Fingers touch only this part when they unlatch and pull out an optical module. It belongs on the steel crossbar of a swinging handle.

Positions in mm with the handle shut: x rearward from the cage's front edge, y from the centreline, z up from the module's lower face.
- Crossbar: 0.5 thick, centred on z -1.65. It spans x -15.5 to -13.4 out to y ±4, then widens to x -16.2 to -13.9 at y ±6.5. It folds up into legs with outer faces at y ±8.95.
- A lug under the module's nose has a forward face at x -12.86 on the centreline, convex with a 10 radius, reaching down to z -2. A push on the shut handle must end there.
- Room: 19.5 wide, from the nose's underside at z -0.4 down to z -3.4.
- Pull of 30 N; it should stiffen the thin crossbar.
- UL 94 V-0, 0 to 70 °C.
- Yearly need: 100,000.

To stiffen the crossbar the plastic must be bonded in shape to it, with no play, so I mould it over the steel. A clipped-on sleeve would slide and carry little bending. PA6 meets the flame rating in a grade listed V-0 at 0.4 mm; one listed only for thicker walls would not do, as the walls here are about 0.55 mm.

The bar is 1.7 mm thick, which puts 0.6 mm above and below the steel and reaches from z -0.8, 0.4 mm under the nose, down to z -2.5. In front, behind and at the ends the wall is about 0.55 mm or more, except where the legs leave the top: there the rounded edge thins it to 0.2 mm at the ends, 0.25 mm behind and 0.45 mm in front. Only the top 0.06 mm of that edge is thinner than the grade's 0.4 mm, too little to count as a wall. The bar is 19 mm wide, inside the 19.5 allowed.

The front edge has a shallow waist. The rear edge swells into a lobe for the thumb, with a 10 mm radius hollow in its middle. The hollow's bottom is at x -12.86, so it seats on the lug over a matching curve and a push goes into the nose. Edges are rounded 0.35 mm for the fingers. The mould's halves part across the legs and shut off on them.

CAD program (FreeCAD, mm):

```python
"""Grip."""

import FreeCAD as App
import Part
from FreeCAD import Vector
import math

HEAD_TOP = 10.1
BAIL_T, BAIL_R, BAIL_Y, BAR_Z = 0.5, 0.5, 8.7, -1.65
BAIL_X, BAIL_TOP = -16.7, HEAD_TOP
LEG_X, LEG_END = -16.2, -13.9
BAR_X, BAR_END, BAR_NECK_Y, BAR_FLARE_Y = -15.5, -13.4, 4, 6.5  # crossbar inside the grip
LEG_LOW = BAR_Z + BAIL_T / 2 + BAIL_R
LEG = [(LEG_X, LEG_LOW), (BAIL_X, BAIL_TOP), (LEG_END, BAIL_TOP), (LEG_END, LEG_LOW)]
BAR = [(BAR_X, BAR_NECK_Y), (LEG_X, BAR_FLARE_Y), (LEG_END, BAR_FLARE_Y), (BAR_END, BAR_NECK_Y)]
GRIP_X, GRIP_END, GRIP_W, GRIP_T, GRIP_R = -17, -13.3, 19, 1.7, 0.35
WAIST_X, LOBE_X, LOBE_Y, LOBE_ROOT, HOLLOW_X = -15.8, -11.8, 5, 7.2, -13.3
WAIST_R, HOLLOW_R, LOBE_R, GRIP_CORNER = 20, 10, 1.5, 0.6


def prism(points, direction):
    """A closed polygon extruded along a vector."""
    return Part.Face(Part.makePolygon(points + points[:1])).extrude(direction)


def make_bail():
    """The crossbar and the lower legs of the bail."""
    inner, outer = BAIL_Y - BAIL_T / 2, BAIL_Y + BAIL_T / 2
    low, high = BAR_Z - BAIL_T / 2, BAR_Z + BAIL_T / 2
    # The crossbar, waisted like the grip
    bar = prism(
        [Vector(x, y, low) for x, y in BAR + [(x, -y) for x, y in reversed(BAR)]],
        Vector(0, 0, BAIL_T),
    )
    # The bend from the crossbar up into the leg
    bend_y = inner - BAIL_R
    d_out, d_in = (BAIL_R + BAIL_T) * math.sqrt(0.5), BAIL_R * math.sqrt(0.5)
    a = Vector(LEG_X, BAR_FLARE_Y, low)
    b = Vector(LEG_X, bend_y, low)
    c = Vector(LEG_X, outer, LEG_LOW)
    d = Vector(LEG_X, inner, LEG_LOW)
    e = Vector(LEG_X, bend_y, high)
    f = Vector(LEG_X, BAR_FLARE_Y, high)
    profile = Part.Wire([
        Part.LineSegment(a, b).toShape(),
        Part.Arc(b, Vector(LEG_X, bend_y + d_out, LEG_LOW - d_out), c).toShape(),
        Part.LineSegment(c, d).toShape(),
        Part.Arc(d, Vector(LEG_X, bend_y + d_in, LEG_LOW - d_in), e).toShape(),
        Part.LineSegment(e, f).toShape(),
        Part.LineSegment(f, a).toShape(),
    ])
    fold = Part.Face(profile).extrude(Vector(LEG_END - LEG_X, 0, 0))
    leg = prism([Vector(x, inner, z) for x, z in LEG], Vector(0, BAIL_T, 0))
    side = fold.fuse(leg)
    return bar.multiFuse([side, side.mirror(Vector(0, 0, 0), Vector(0, 1, 0))]).removeSplitter()


end, bail = GRIP_W / 2, make_bail()

# A bar with a waist in front and a hollowed thumb lobe behind
half = [(GRIP_X, LOBE_ROOT, HOLLOW_R), (GRIP_X, end, GRIP_CORNER), (GRIP_END, end, GRIP_CORNER),
        (GRIP_END, LOBE_ROOT, GRIP_CORNER), (LOBE_X, LOBE_Y, LOBE_R)]
outline = [(WAIST_X, 0, WAIST_R)] + half + [(HOLLOW_X, 0, HOLLOW_R)] + [(x, -y, r) for x, y, r in reversed(half)]
grip = prism([Vector(x, y, BAR_Z - GRIP_T / 2) for x, y, r in outline], Vector(0, 0, GRIP_T))
for x, y, r in outline:
    corner = Vector(x, y, BAR_Z)
    edge = min(grip.Edges, key=lambda e: e.CenterOfMass.distanceToPoint(corner))
    grip = grip.makeFillet(r, [edge])
rims = [e for f in grip.Faces if abs(f.normalAt(0, 0).z) > 0.99 for e in f.Edges]
grip = grip.makeFillet(GRIP_R, rims)

result = grip.cut(bail)
Part.show(result)
```
